A three-phase generator winding is connected in star: the far ends of its phases must be joined inside the resin that is later cast round them. This part makes the joint.

- Phase ends: three 2.4 mm copper wires in one plane, each running for 4° along an arc of 295.9 mm radius about the generator's axis. They start 20° apart.
- Inside them, the coils reach radius 292.1 mm.
- Wires of other phases pass at radius 295.9 mm in a plane 5 mm away and must stay insulated.
- The resin ends at radius 303 mm and must cover all live metal by at least 3 mm.
- Current: 7.2 A from each phase at rated power, up to 9.8 A for as long as a storm turns the braked rotor, and 28 A for a few seconds while braking.
- The joint can't be reached again in 20 years.
- One per generator; 300 a year.

The three ends already lie on one arc, so a single curved wire can touch all of them. I put it outside them. On the inside only 2.6 mm is left before the coils, and a wire would nearly fill that.

It is copper wire of 2.4 mm, the size of the ends it joins. At 4.5 mm² it carries 7.2 A at 1.6 A/mm², 9.8 A at 2.2 A/mm² and 28 A at 6.2 A/mm².

Bent to a radius of 298.4 mm, it lies against the ends with 0.04 mm between them, which solder fills. Its 44° spans from the start of the first end to the tip of the third, so each lap is about 21 mm long.

The bar's outside is at 299.6 mm, under 3.4 mm of resin. The nearest wire of another phase is about 3 mm away.

The part in OpenSCAD (millimetres):

```openscad
// Star bar.

$fn = 96;

MAGNET_R = 230;
MAGNET_L = 80;
COILS = 18;
COIL_LEG = 21.5;
WIRE_D = 2.4;
WIRE_BEND = 20;
WIRE_LEG = 42;
STAR_LAP = 4;  // degrees of the rim over which each phase's end is soldered to the star bar
COIL_OUT = MAGNET_R + MAGNET_L / 2 + COIL_LEG;
WIRE_LAP_X = COIL_OUT + WIRE_D / 2;
WIRE_KNEE = [WIRE_LAP_X - WIRE_BEND, WIRE_LEG];  // the centre of the bend that leads a phase's end on to its arc
WIRE_RIM_R = norm(WIRE_KNEE) + WIRE_BEND;
STAR_BAR_R = WIRE_RIM_R + WIRE_D + 0.04;
STAR_BAR_ARC = 2 * 360 / COILS + STAR_LAP;

rotate_extrude(angle = STAR_BAR_ARC, $fn = 720)
    translate([STAR_BAR_R, 0])
        circle(d = WIRE_D, $fn = 96);
```
